- Carries a servo motor's rotor at 3,000 rpm. Lengths run rearward from the flange face.
- Coupling: 19 h6, no key, from -56 to -15; 700 N sideways at -35.5, 18 N m peak.
- Seal lips: 24 mm, near 0 and -6.
- Bearings: 25 x 15 at 5.5 to 20.5, with a 1.2 mm circlip in front; 20 x 14 at 177 to 191.
- Rotor: plates and laminations, bore 30.03, from 27.5 to 155.5. All slide on from the rear and are held by an M30 x 1.5 nut, 7 mm thick. The laminations have two opposite tabs, 5.9 wide, reaching in to radius 13.4.
- Rear end at 195.5: drives a disc whose tongue is 4 wide, 15 long and 5 high.
- 20,000 a year.

The coupling's load governs. At the 19 mm shoulder 700 N x 20.5 mm gives 21 MPa, and at the front bearing's centre 22 MPa in 25 mm. Peak torque adds 13 MPa of shear. C45 carries this easily and can be induction-hardened under the seal. A 0.8 mm fillet eases the shoulder.

The shaft is turned from bar, and diameters fall away on both sides of a 36 mm collar, against which the rotor is clamped. The thread has the seat's own 30 mm, so the laminations pass over it. Two keyways, 6 wide and opposite each other for balance, run through the thread and out over a 25 mm neck, so the tabs can enter from the rear.

Seats are ground between centres. The rear centre is 11 mm wide, so that its cone continues below the 4 mm drive slot, which is 5.3 deep to clear the tongue. The tip also has two small blind holes. Its own centre is 3.5 mm wide. A bare cone of that width would end in a point 3.0 mm down, where a grinding centre would touch bottom before it seats, so a pilot hole, 1.6 mm wide, runs on to 4 mm from the end face, as a centre drill leaves it.

CAD program (build123d, mm):

```python
"""Shaft."""

import math
from build123d import *

LEAD_IN = 0.5
FRONT_L = 33.5
STACK_L = 116
FRONT_BEARING, FRONT_BEARING_Z = (25, 52, 15, 33.6), 5.5  # 6205-2RS C3
REAR_BEARING, REAR_BEARING_Z = (20, 47, 14, 28.6), 177  # 6204-2RS C3
CLIP_25 = (1.2, 4.4, 3, 2, 23.9, 4.2)  # circlip: thickness, lug height, back width, plier hole, groove diameter, gap
GROOVE_PLAY = 0.1
SEAL_D = 24
TIP_Z, SHOULDER_Z, JOURNAL_Z, SHAFT_END_Z = -56, -15, 2, 195.5
OUTPUT_D, K5, SHOULDER_FILLET = 18.99, 0.01, 0.8
COLLAR_D, COLLAR_L, SEAT_D, NECK_D, STUB_D = 36, 5, 30, 25, 18
KEYWAY_W, KEYWAY_R, RELIEF_D, RELIEF_W = 6, 13, 29.4, 1.3  # two keyways, opposite each other for balance
TIP_HOLE, TIP_HOLE_DEPTH, TIP_HOLE_R, TIP_HOLE_ANGLE = 2.5, 4, 5.2, 127
CENTRE_D, CENTRE_PILOT, CENTRE_PILOT_DEPTH = 3.5, 1.6, 4  # 60 degree centre in the tip; its pilot hole clears the grinding centre's point
REAR_CENTRE_D, CENTRE_DRILL, CENTRE_DEPTH = 11, 3, 10.5  # its cone runs on below the slot
DRIVE_SLOT, DRIVE_DEPTH = 4, 5.3  # the slot for the disc's tongue
ROTOR_STACK_L = STACK_L / 2
PLATE_T = 4
NUT_T = 7
UNDERCUT_D, UNDERCUT_W = 27.7, 2.5
ROTOR_PITCH = PLATE_T + ROTOR_STACK_L
ROTOR_Z = FRONT_L - 1.5 * PLATE_T
ROTOR_END_Z = ROTOR_Z + 2 * ROTOR_PITCH + PLATE_T
UNDERCUT_Z, SEAT_END_Z = ROTOR_END_Z - PLATE_T / 2, ROTOR_END_Z + NUT_T + 1.5


def tan(degrees):
    return math.tan(math.radians(degrees))


def polar(r, degrees):
    return r * math.cos(math.radians(degrees)), r * math.sin(math.radians(degrees))


def circle_of(r, count, start=0):
    return [polar(r, start + 360 * k / count) for k in range(count)]


TIP_HOLES = circle_of(TIP_HOLE_R, 2, TIP_HOLE_ANGLE)


def rearward(z):
    return Plane.XY.offset(z)


def upward(y, z):
    """A plane that faces +y, with its origin at y and z."""
    return Plane((0, y, z), x_dir=(1, 0, 0), z_dir=(0, 1, 0))


def rounded_outline(points, plane=Plane.XY):
    """A polygon; a third number is the radius of that corner."""
    with BuildSketch(plane) as outline:
        with BuildLine():
            Polyline(*[p[:2] for p in points], close=True)
        make_face()
        for x, y, radius in (p for p in points if len(p) == 3):
            fillet(outline.vertices().sort_by_distance((x, y, 0))[0], radius)
    return outline.sketch


def half_section(points):
    """The outline, in radius and z, of a round feature."""
    return rounded_outline(points, Plane.XZ)


def rounds(plane, centres, radius):
    with BuildSketch(plane) as circles:
        with Locations(*centres):
            Circle(radius)
    return circles.sketch


def shaft_section():
    """Radius and z along the shaft, from its tip to its rear end."""
    out, seal, front, seat, collar = OUTPUT_D / 2, SEAL_D / 2, (FRONT_BEARING[0] + K5) / 2, SEAT_D / 2, COLLAR_D / 2
    neck, rear, stub = NECK_D / 2, (REAR_BEARING[0] + K5) / 2, STUB_D / 2
    clip, stop, free = FRONT_BEARING_Z - CLIP_25[0] - GROOVE_PLAY, FRONT_BEARING_Z + FRONT_BEARING[2], REAR_BEARING_Z + REAR_BEARING[2]
    undercut, thread = UNDERCUT_D / 2, UNDERCUT_Z + UNDERCUT_W
    return [(out - 0.8, TIP_Z), (out, TIP_Z + 0.8), (out, SHOULDER_Z, SHOULDER_FILLET), (seal - 0.6, SHOULDER_Z), (seal, SHOULDER_Z + 1.5), (seal, JOURNAL_Z - 1), (front, JOURNAL_Z),
            (front, clip), (CLIP_25[4] / 2, clip), (CLIP_25[4] / 2, FRONT_BEARING_Z), (front, FRONT_BEARING_Z), (front, stop), (seat, stop), (seat, ROTOR_Z - COLLAR_L),
            (collar - LEAD_IN, ROTOR_Z - COLLAR_L), (collar, ROTOR_Z - COLLAR_L + LEAD_IN), (collar, ROTOR_Z), (RELIEF_D / 2, ROTOR_Z),
            (RELIEF_D / 2, ROTOR_Z + RELIEF_W), (seat, ROTOR_Z + RELIEF_W), (seat, UNDERCUT_Z), (undercut, UNDERCUT_Z),
            (undercut, thread), (seat, thread), (seat, SEAT_END_Z - 1), (seat - 1, SEAT_END_Z), (neck, SEAT_END_Z), (neck, REAR_BEARING_Z), (rear, REAR_BEARING_Z),
            (rear, free), (stub, free + 1), (stub, SHAFT_END_Z - LEAD_IN), (stub - LEAD_IN, SHAFT_END_Z)]


def drive_slot(plane):
    """The slot for the disc's tongue, with its lead-ins; the plane's origin is the middle of its mouth, and its y points out of the shaft."""
    a = DRIVE_SLOT / 2
    with BuildPart() as slot:
        extrude(rounded_outline([(-a - LEAD_IN, 0), (-a, -LEAD_IN), (-a, -DRIVE_DEPTH), (a, -DRIVE_DEPTH), (a, -LEAD_IN), (a + LEAD_IN, 0)], plane), amount=STUB_D, both=True)
    return slot.part


pilot, drill = CENTRE_PILOT / 2, CENTRE_DRILL / 2
tip_centre = [(0, TIP_Z + CENTRE_PILOT_DEPTH + pilot * tan(20)), (pilot, TIP_Z + CENTRE_PILOT_DEPTH), (pilot, TIP_Z + (CENTRE_D / 2 - pilot) / tan(30)), (CENTRE_D / 2, TIP_Z)]
rear_centre = [(REAR_CENTRE_D / 2, SHAFT_END_Z), (drill, SHAFT_END_Z - (REAR_CENTRE_D / 2 - drill) / tan(30)), (drill, SHAFT_END_Z - CENTRE_DEPTH), (0, SHAFT_END_Z - CENTRE_DEPTH - drill * tan(20))]
with BuildPart() as shaft:
    revolve(half_section([*tip_centre, *shaft_section(), *rear_centre]), Axis.Z)
    start = ROTOR_Z + PLATE_T
    for side in (1, -1):  # for the laminations' tabs
        with BuildSketch(upward(side * KEYWAY_R, (start + SEAT_END_Z) / 2)):
            SlotCenterToCenter(SEAT_END_Z - start, KEYWAY_W, rotation=90)
        extrude(amount=side * COLLAR_D, mode=Mode.SUBTRACT)
    add(drive_slot(Plane((0, 0, SHAFT_END_Z), x_dir=(0, 1, 0), z_dir=(1, 0, 0))), mode=Mode.SUBTRACT)
    extrude(rounds(rearward(TIP_Z), TIP_HOLES, TIP_HOLE / 2), amount=TIP_HOLE_DEPTH, mode=Mode.SUBTRACT)

result = shaft.part
```
